In a robot tool coupling, this ring is what the lock grips to lift the tool, and 300 are made a year. Heights run back from its front face. Sixteen 20 mm balls sit with centres 13 back; they press outward at radius 65.56 when locked and must pull the ring forward with 60 kN in all, at most 5.3 kN on one ball. Unlocked, a 140 mm ball cage with up to 1.5 mm of side error must pass through, and the ring must push back any ball that still stands out. The aluminium body around it has a 170 H7 bore down to a step at 16, then a 190 recess reaching back to 51, with eight M5 threads on circle 180 in the step. The contact runs in grease.

The balls touch at points, so the track must be very hard: D2 tool steel, turned from tube, hardened, then ground. The seat and track are ground in one holding to keep them concentric, and nickel covers everything but the track.

A 45° entry narrows from 150 to a 143 throat and rolls stray balls inward; 143 gives the cage its 1.5 a side. Behind the throat a 45° shoulder opens to 160. A locked ball touches it 1.6 mm from the throat's edge, and at 5.3 kN the contact patch is only about 0.74 in half-width, so it stays off the edge.

The pilot is 169.96 for the H7 bore. A flange 189.5 across and 15 thick bears forward on the body's step, so the pull never reaches the M5 screws. All cones are open for a grinding wheel.

The model, in OpenSCAD:

```openscad
// Locking ring. Its front face is z = 0, and z points forward, so heights back are negative.
// BALL_DROP, CAM_DROP and RING_SEAT count back from the coupling face, which lies RING_SUNK in front of the ring.

$fn = 192;

CLEAR = 5.5;  // M5
FIT = 0.04;
EDGE = 0.5;  // broken edges
ROOT = 1;    // inside corners of hardened pieces
BALL_D = 20;
BALL_DROP = 22;
CAM_DROP = 44;
CAM_LAND = 110.5;
LAND_TO = 16;
LOCK_ANGLE = 8;
SPARE = 4.5;
LOCK_SLOPE = tan(LOCK_ANGLE);
BALL_OUT = CAM_LAND / 2 + (CAM_DROP - BALL_DROP - LAND_TO) * LOCK_SLOPE + BALL_D / 2 / cos(LOCK_ANGLE);
BALL_LOCKED = BALL_OUT - SPARE * LOCK_SLOPE;
RING_MOUTH = 170;
RING_SUNK = 9;
RING_ENTRY = 150;
RING_THROAT = 143;
RING_BORE = 160;
RING_H = 40;
RING_SEAT = 25;
RING_FLANGE = 189.5;
RING_FLANGE_T = 15;
RING_SKIRT = 169;
RING_CIRCLE = 180;
RING_ANGLES = [0:45:315];
RING_FRONT = RING_SUNK - RING_SEAT;
RING_BACK = RING_SUNK - RING_SEAT - RING_FLANGE_T;
ENTRY_H = (RING_ENTRY - RING_THROAT) / 2;
THROAT_H = RING_THROAT / 2 - BALL_LOCKED + BALL_DROP - BALL_D / sqrt(2) - RING_SUNK;
SHOULDER_H = THROAT_H + (RING_BORE - RING_THROAT) / 2;
RING_TRACK = [
    [RING_ENTRY / 2, 0],
    [RING_THROAT / 2, -ENTRY_H],
    [RING_THROAT / 2, -THROAT_H],
    [RING_BORE / 2, -SHOULDER_H]
];

pilot = (RING_MOUTH - FIT) / 2;
flange = RING_FLANGE / 2;
skirt = RING_SKIRT / 2;
eps = 0.1;

// Points of an arc about c, from angle a to angle b.
function arc(c, r, a, b, steps = 8) =
    [for (i = [0:steps]) c + r * [cos(a + (b - a) * i / steps), sin(a + (b - a) * i / steps)]];

// Half section of the turned piece: (r, z).
module section() {
    polygon(concat(
        RING_TRACK,
        [
            [RING_BORE / 2, -RING_H + EDGE],
            [RING_BORE / 2 + EDGE, -RING_H],
            [skirt - EDGE, -RING_H],
            [skirt, -RING_H + EDGE]
        ],
        arc([skirt + ROOT, RING_BACK - ROOT], ROOT, 180, 90),
        [
            [flange - EDGE, RING_BACK],
            [flange, RING_BACK + EDGE],
            [flange, RING_FRONT]
        ],
        arc([pilot + EDGE, RING_FRONT + EDGE], EDGE, 270, 180),
        [
            [pilot, -EDGE],
            [pilot - EDGE, 0]
        ]
    ));
}

difference() {
    rotate_extrude() section();
    for (a = RING_ANGLES)
        rotate(a)
            translate([RING_CIRCLE / 2, 0, RING_BACK - eps])
                cylinder(d = CLEAR, h = RING_FLANGE_T + 2 * eps, $fn = 48);
}
```
